Hold a small laser scanner at the back of a warehouse robot. Datum: the top of the base plate (z), the robot's centre line (x), and the battery's rear face (y, pointing rearward).

The scanner's base is 60 mm square with four M3 threads from below on a 44 mm square. Its centre must stand at y = 45 and its underside at z = 144. It weighs 0.25 kg and its head reaches z = 230, where a careless hand may push with 50 N. The base plate offers M4 threads at y = 26, x = ±43 and ±53.

Neighbours: a servo driver starts at x = 62 on one side, a cable mount at y = 44 on the floor, and a socket in the rear cover at y = 84. The bracket is screwed down with the scanner already on it. 500 a year.

One folded sheet makes foot, upright and shelf. I choose 4 mm S235, laser cut, bent twice and zinc plated.

The upright stands just behind the battery, 6 mm clear. Foot and shelf both run rearward from it. The foot is 28 mm long, which ends short of the cable mount. The shelf ends at y = 75, flush with the scanner's rear edge.

The foot is 120 mm wide and the shelf only 70. All four M4 therefore lie outside the shelf, and a key reaches them straight from above with the scanner in place.

The upright keeps its 120 mm for the first 30 mm, then narrows to 70 at a height of 70 mm. There the hand's push gives 50 × (230 − 70) = 8 Nm, and 8,000 / (70 × 4²/6) = 43 MPa. At the foot it is 36 MPa.

The shelf has 3.4 mm holes on the 44 mm square for the scanner's screws.

CAD program (CadQuery, mm):

```python
"""Rear bracket.

The part's origin lies on the base plate's top, at the upright's face toward the battery (the brief's y = 6).
Here -x points rearward, and y is the brief's x.
REAR_SCANNER_Y and REAR_BRACKET_Y count from a line 470 mm ahead of the battery's rear face, SCANNER_TOP from the ground.
"""

import cadquery as cq

BASE_Z, BASE_T = 30, 8  # ground clearance, base plate
FLOOR = BASE_Z + BASE_T  # the base plate's top
REAR_SCANNER_Y = 515
SCANNER_TOP = 268
REAR_SCANNER_H = 86
SCANNER_W = 60
SCANNER_PITCH = 44
CLEARANCE = {3: 3.4, 4: 4.5, 5: 5.5, 6: 6.6, 8: 9, 10: 11}  # ISO 273, medium
BRACKET_T, BRACKET_FOOT, BRACKET_FOOT_WS, BRACKET_TOP_W, BRACKET_HOLE = 4, 28, (130, 120), 70, 20
REAR_BRACKET_Y = 476
SIDES = (-1, 1)

REAR_FEET = [(-BRACKET_HOLE, s * y) for y in (43, 53) for s in SIDES]
REAR_SHELF = (SCANNER_TOP - REAR_SCANNER_H - FLOOR, REAR_BRACKET_Y - REAR_SCANNER_Y)


def scanner_bracket(t, foot_w, feet, waist, height, scanner_x):
    foot, top = foot_w / 2, BRACKET_TOP_W / 2
    shelf = scanner_x - SCANNER_W / 2

    # A sheet that is bent square; the inner radius is one thickness.
    sheet = (
        cq.Workplane("XZ", origin=(0, foot, 0))
        .polyline([
            (-BRACKET_FOOT, 0), (0, 0), (0, height), (shelf, height),
            (shelf, height - t), (-t, height - t), (-t, t), (-BRACKET_FOOT, t),
        ])
        .close()
        .extrude(foot_w)
    )
    sheet = sheet.edges("|Y").edges(">>X[-2]").fillet(t)
    sheet = sheet.edges("|Y").edges(">X").fillet(2 * t)

    right = [(foot, 0), (foot, 30), (top, waist), (top, height)]
    outline = (
        cq.Workplane("YZ", origin=(-120, 0, 0))
        .polyline(right + [(-y, z) for y, z in right[::-1]])
        .close()
        .extrude(240)
    )

    foot_holes = cq.Workplane("XY").pushPoints(feet[1]).circle(CLEARANCE[feet[0]] / 2).extrude(t)
    scanner_holes = (
        cq.Workplane("XY", origin=(scanner_x, 0, height - t))
        .rarray(SCANNER_PITCH, SCANNER_PITCH, 2, 2)
        .circle(CLEARANCE[3] / 2)
        .extrude(t)
    )
    return sheet.intersect(outline).cut(foot_holes).cut(scanner_holes)


result = scanner_bracket(BRACKET_T, BRACKET_FOOT_WS[1], (4, REAR_FEET), 70, *REAR_SHELF)
```
